A battery tray needs an internal end wall that retains the blocks and carries the fuse and connector on its other face. Datum: tray underside and the tray's middle line, positive outward from the cart.

- The tray is 534 mm wide inside, with a 6 floor and 6 inner bend radius.
- Eight blocks weigh 244 kg. A hard stop at 0.3 g pushes 0.7 kN against you.
- Two hold-down straps end against you at ±130.5, height 130, with M6 threads. They settle a few millimetres when tightened.
- Fuse screws: M6 at -185 and -145, height 217.5; body up to 237.5.
- Connector screws: M6 at 15, heights 182.5 and 217.5; body up to 235.
- Four M8 screws in the tray's end wall, at -233, -109, 15 and 139, height 60, are driven from the block side through you.

Sealed lead-acid cells. 80 a year.

One flat plate can retain the pack and serve as a mounting panel. I choose 6 mm S235, laser-cut and welded into the tray. Six millimetres gives the M6 screws up to one diameter of thread without nuts, which would be out of reach behind the blocks.

The plate is 534 wide and runs from the tray floor at 6 up to 245, just above fuse and connector. Its lower corners are rounded to 8 to clear the tray's bend radius of 6. The 0.7 kN push is small for a plate held at its foot and sides.

The strap holes are upright slots, 14 × 6.6, so each strap can be set down on its blocks before its screw is tightened. Four 20 mm holes at height 60 let a driver reach the screws in the tray's end wall before the blocks go in. Fuse and connector holes are tapped M6. All features lie in one plane, so nothing needs folding.

The part in FreeCAD (millimetres):

```python
"""Tray partition. Ends the pack, and carries its fuse and its connector; x points out of the cart."""

import FreeCAD as App
import Part
from FreeCAD import Vector

CELL_L = 260
CELL_GAP = 1
TRAY_W = 546
TRAY_T = 6
TRAY_Y = 775
PARTITION_H = 245
STRAP_SCREW_Z = 130
SOCKET_SCREWS = [(55, -17.5), (55, 17.5)]
CONTACT_Y = 17.5
FUSE_SCREWS = [(-20, 0), (20, 0)]
SOCKET_OUT = -40
SOCKET_Z = 200
FUSE_OUT = -165
ROW_Y = (CELL_L + CELL_GAP) / 2
STRAP_YS = (-ROW_Y, ROW_Y)
SLIDE_Y = 728
SLIDE_Z = 60
SLIDE_SCREWS = [(y, 0) for y in (-186, -62, 62, 186)]
CLEAR = {3: 3.2, 4: 4.5, 5: 5.5, 6: 6.6, 8: 9, 12: 13.5, 16: 17.5, 20: 22}


def shifted(points, x, y):
    return [(px + x, py + y) for px, py in points]


def holes(points, diameter):
    """Through holes along z."""
    return [Part.makeCylinder(diameter / 2, TRAY_T + 2, Vector(x, y, -1)) for x, y in points]


def strap_slots():
    """Slots, so that the straps can be set down on the cells."""
    r = CLEAR[6] / 2
    h = 14 / 2 - r
    slots = []
    for x in STRAP_YS:
        low, high = STRAP_SCREW_Z - h, STRAP_SCREW_Z + h
        a, b = Vector(x + r, low, -1), Vector(x + r, high, -1)
        c, d = Vector(x - r, high, -1), Vector(x - r, low, -1)
        wire = Part.Wire([
            Part.LineSegment(a, b).toShape(),
            Part.Arc(b, Vector(x, high + r, -1), c).toShape(),
            Part.LineSegment(c, d).toShape(),
            Part.Arc(d, Vector(x, low - r, -1), a).toShape(),
        ])
        slots.append(Part.Face(wire).extrude(Vector(0, 0, TRAY_T + 2)))
    return slots


width = TRAY_W - 2 * TRAY_T
part = Part.makeBox(width, PARTITION_H - TRAY_T, TRAY_T, Vector(-width / 2, TRAY_T, 0))
for y, radius in ((TRAY_T, 8), (PARTITION_H, 20)):
    corners = [e for e in part.Edges
               if abs(e.CenterOfMass.z - TRAY_T / 2) < 0.01 and abs(e.CenterOfMass.y - y) < 0.01]
    part = part.makeFillet(radius, corners)

cuts = strap_slots()
cuts += holes(shifted(SLIDE_SCREWS, SLIDE_Y - TRAY_Y, SLIDE_Z), 20)  # for the driver
cuts += holes(shifted(SOCKET_SCREWS, SOCKET_OUT, SOCKET_Z) + shifted(FUSE_SCREWS, FUSE_OUT, SOCKET_Z + CONTACT_Y), 6)

result = part.cut(cuts)
Part.show(result)
```
